- Steers a balance bike for children from two years old. 20,000 a year, used outdoors.
- Datum: centre of the fork's top edge, where the steering axis comes out. That edge is 80 mm wide and 18 mm deep.
- The fork holds two M6 cross dowels, 22 mm left and right of the datum and 20 mm down.
- A steering rod at the datum and two pins 10.5 mm beside it end just below the fork's top. The bar must keep them in.
- Grips, bells and horns need round ends of 22 mm. The grips are 105 mm long, with a bore 102 mm deep.
- Width over the grips: up to 370 mm.
- Loads: 150 N down at a grip's outer end, and 14 N·m of steering torque.

The accessories fix the ends at 22 mm, so the bar is routed from a 22 mm plywood board. A bullnose cutter working from both faces rounds the ends with no turning, and lacquer seals them.

At the grip's outer end, 150 N acts 139 mm from where the round part begins: 21 N·m on a section modulus of 1,045 mm³ is 20 MPa, about half of what birch plywood bears.

The middle grows to 45 mm front to back, because two 6.5 mm screw holes with 13.4 mm countersinks weaken it there. Those screws stand either side of the steering axis, so they carry the torque as a pair, and the solid wood between them covers the rod and pins.

From 45 mm out, the ends sweep back 6° toward the child. The bar is 363 mm wide, or 369 mm with grips.

The part in FreeCAD (millimetres):

```python
"""Handlebar. The origin is on the steering axis, 11 mm above the datum: x points forward, y to the left, z up the axis."""

import FreeCAD as App
import Part
from FreeCAD import Vector

M6_HOLE = 6.5
BAR_SCREWS = (-22, 22)
BAR_SCREW_HEAD = 13.4
BAR_D, BAR_FRONT, BAR_BACK, SWEEP_AT, SWEEP = 22, 16, -29, 45, 6
BAR_MIDDLE, BAR_WAIST, BAR_BLEND = 14, -3, 30  # where the wide middle runs out
GRIP_AT = 34
GRIP_L = 105
GRIP_END = 3
BAR_END = App.Placement(Vector(0, SWEEP_AT, 0), App.Rotation(Vector(0, 0, 1), SWEEP))  # y runs outward


def bar_outline():
    def on_end(x, run):
        point = BAR_END.multVec(Vector(x, run, 0))
        return point.x, point.y

    r, end = BAR_D / 2, GRIP_AT + GRIP_L - GRIP_END
    half = [(BAR_FRONT, BAR_MIDDLE), on_end(r, BAR_WAIST), on_end(r, end), on_end(-r, end), on_end(-r, BAR_WAIST), (BAR_BACK, BAR_MIDDLE)]
    return half + [(x, -y) for x, y in half[::-1]]


def is_upright(edge):
    return abs(edge.tangentAt(edge.FirstParameter).z) > 0.999


points = [Vector(x, y, -BAR_D / 2) for x, y in bar_outline()]
bar = Part.Face(Part.makePolygon(points + points[:1])).extrude(Vector(0, 0, BAR_D))

# the front of the waist is almost straight and keeps its corner
corners = [e for e in bar.Edges if is_upright(e) and abs(e.CenterOfMass.y) < SWEEP_AT + BAR_WAIST]
bar = bar.makeFillet(BAR_BLEND, corners)

rims = [e for e in bar.Edges if not is_upright(e) and abs(e.CenterOfMass.y) < SWEEP_AT + GRIP_L]
bar = bar.makeFillet(BAR_D / 2 - 0.1, rims)

head_r = BAR_SCREW_HEAD / 2
for y in BAR_SCREWS:
    bar = bar.cut(Part.makeCylinder(M6_HOLE / 2, 2 * BAR_D, Vector(0, y, -BAR_D)))
    # 90 degree countersink
    bar = bar.cut(Part.makeCone(0, head_r, head_r, Vector(0, y, BAR_D / 2 - head_r)))

result = bar
Part.show(result)
```
